The front frame of a robot's chest screen. It carries the display and a camera module, and closes the box behind. Datum: the display's centre, y up.
- Display: glass 358 × 213 × 2, module 351 × 206 × 5 behind it, leads from its back at about y 18. A 1 mm frame, 363.5 × 221.5, covers the glass edge and lies flush.
- Camera module: 130 × 16 × 7.5, centred at y 129, put in from behind. Its lens blocks, 45.7 × 10.7 at x -35 and 11.7 × 10.7 at x 31, rise to 9.8. Its flat lead runs from its lower edge down behind the display.
- Behind: the open front of a box of bent sheet, 366 × 180, centred at y -13, and in it two bars with M3 threads at x ±169.3, y 42 and -68. No screw may show from the front.
- The robot's arms swing past at x ±189.
- Hands lean on it with up to 70 N.
- White paint, indoors.
- 300 a year.

Everything here is a pocket of some depth, seen from front or back, so I rout the bezel from ABS plate in two set-ups. For 300 a year that avoids a mould 370 mm wide, and the display's pocket can follow a change of panel.

The 14 mm thickness is a stack: frame 1, glass 2, module 5, then 2.5 for M3 button heads, and a 3.5 mm floor. The four screws go through that floor into the bars, and the display covers them.

The width is 370: the frame plus 3 mm a side, which leaves 4 mm to the arms. The top rises in a low hump over the camera, and the face slopes back 2 mm there. The camera's pocket opens at the back, 9.5 deep including a 2 mm recess for a lid. Two windows meet it from the front. The camera's pocket also runs 14.5 mm down into the display's, which lets the camera's flat lead pass behind the display. An 80 × 36 opening passes the leads of both, and the front edges are rounded to 2 mm. The slope takes only 6 mm and is level again 0.5 mm before the 9 mm side corners begin, so that the rounding follows it down and runs on round them. A gentler slope of 12 mm, cut across the rounding, would run into those corners and leave about 10 mm of edge, nearly square at its worst, where hands lean.

CAD program (FreeCAD, mm):

```python
"""Screen bezel. The origin lies on its front face, 2 mm below the display's centre; y points up and z toward the viewer."""

import FreeCAD as App
import Part
from FreeCAD import Vector

THIN = 1.52
SEAM = 0.25
CLEAR = {2.5: 2.9, 3: 3.4, 4: 4.5, 5: 5.5, 6: 6.6}


def both(*points):
    """Each point and its mirror image across the middle plane."""
    return [(side * x, *rest) for x, *rest in points for side in (1, -1)]


BEZEL_W, BEZEL_ENDS, BEZEL_T, HUMP = 370, (-113, 129), 14, ((100, 129), (84, 143))
BROW, BROW_DROP, BROW_R = (115, 118), 2, 5  # over the glass the bezel slopes back to the hump, and is level again before its side corners begin
GLASS, LCD, PANEL_Y, POCKET = (358, 213, 2), (351, 206, 5), 2, 10.5  # outline of a narrow-border 15.6 inch module
BORDER = (364, 222, 1)
WINDOWS = ((-35, 46, 11), (31, 12, 11))  # place, width, height
WINDOW_Y, CAMERA_BAR, CAMERA_POCKET, CAMERA_LID = 131, (130, 16, 7.5), (140, 48), (150, 53)
CAMERA_POCKET_Y = WINDOW_Y + 8.5 - CAMERA_POCKET[1] / 2
BOX, BOX_Y = (366, 180, 22), -11
RAIL = 15.875
RAIL_SCREWS = (55, -55)
RAIL_X, RAIL_INSET = BOX[0] / 2 - THIN - SEAM - RAIL / 2, 4  # the bars stand inside the box's bent side walls, with room for paint and the scatter of the bends


def prism(points, along):
    """A closed outline, extruded."""
    return Part.Face(Part.makePolygon([*points, points[0]])).extrude(along)


def round_corners(solid, radius):
    """Rounds the edges that stand along z."""
    upright = [e for e in solid.Edges if abs(e.Vertexes[0].Z - e.Vertexes[-1].Z) > 0.001]
    return solid.makeFillet(radius, upright)


def bezel_outline():
    right = [(BEZEL_W / 2, BEZEL_ENDS[0]), (BEZEL_W / 2, BEZEL_ENDS[1]), *HUMP]
    points = [*right, *((-x, y) for x, y in reversed(right))]
    return round_corners(prism([Vector(x, y, -BEZEL_T) for x, y in points], Vector(0, 0, BEZEL_T + 5)), 9)


def rounded(size, radius, low, high, x=0, y=0, more=0):
    """A block with rounded corners, from height low to high."""
    width, height = size[0] + more, size[1] + more
    return round_corners(Part.makeBox(width, height, high - low, Vector(x - width / 2, y - height / 2, low)), radius)


def bezel_front_pockets():
    """The frame, the glass, the display, the way for its cables, the camera windows."""
    return [rounded(BORDER, 5.5, -BORDER[2], 0, y=PANEL_Y),
            rounded(GLASS, 5.5, -GLASS[2] - BORDER[2], 0, y=PANEL_Y, more=1),
            rounded(LCD, 3.5, -POCKET, 0, y=PANEL_Y, more=2),
            rounded((80, 36), 6, -BEZEL_T, 0, y=20),
            *(rounded(size, 3.5, -5, 0, x, WINDOW_Y) for x, *size in WINDOWS)]


def bezel_back_pockets():
    return [rounded(CAMERA_LID, 5.5, -BEZEL_T, -BEZEL_T + 2, y=CAMERA_POCKET_Y - 1),
            rounded(CAMERA_POCKET, 5, -BEZEL_T, -BEZEL_T + 2 + CAMERA_BAR[2], y=CAMERA_POCKET_Y)]


RAIL_HOLES = both(*((RAIL_X - RAIL_INSET, BOX_Y + y) for y in RAIL_SCREWS))
BEZEL_EDGE = 2


def brow():
    """What lies under the bezel's face. Its sloping brow is rounded at crest and foot."""
    crest, foot = (BROW[0], 0), (BROW[1], -BROW_DROP)
    low, high, back = BEZEL_ENDS[0] - 5, HUMP[1][1] + 5, -BEZEL_T - 5
    reach = BEZEL_W / 2 + 3
    points = [(low, back), (high, back), (high, -BROW_DROP), foot, crest, (low, 0)]
    solid = prism([Vector(-reach, y, z) for y, z in points], Vector(2 * reach, 0, 0))
    bends = [e for e in solid.Edges
             if any(e.CenterOfMass.distanceToPoint(Vector(0, *bend)) < 0.001 for bend in (crest, foot))]
    return solid.makeFillet(BROW_R, bends)


part = bezel_outline().common(brow()).removeSplitter()
front_edge = [e for e in part.Edges
              if abs(e.CenterOfMass.y - BEZEL_ENDS[0]) < 0.001 and abs(e.CenterOfMass.z) < 0.001]
part = part.makeFillet(BEZEL_EDGE, front_edge)  # from the lower front edge it runs on round the whole face
for pocket in bezel_front_pockets() + bezel_back_pockets():
    part = part.cut(pocket)
for x, y in RAIL_HOLES:
    part = part.cut(Part.makeCylinder(CLEAR[3] / 2, BEZEL_T + 2, Vector(x, y, -BEZEL_T - 1)))

result = part.removeSplitter()
Part.show(result)
```
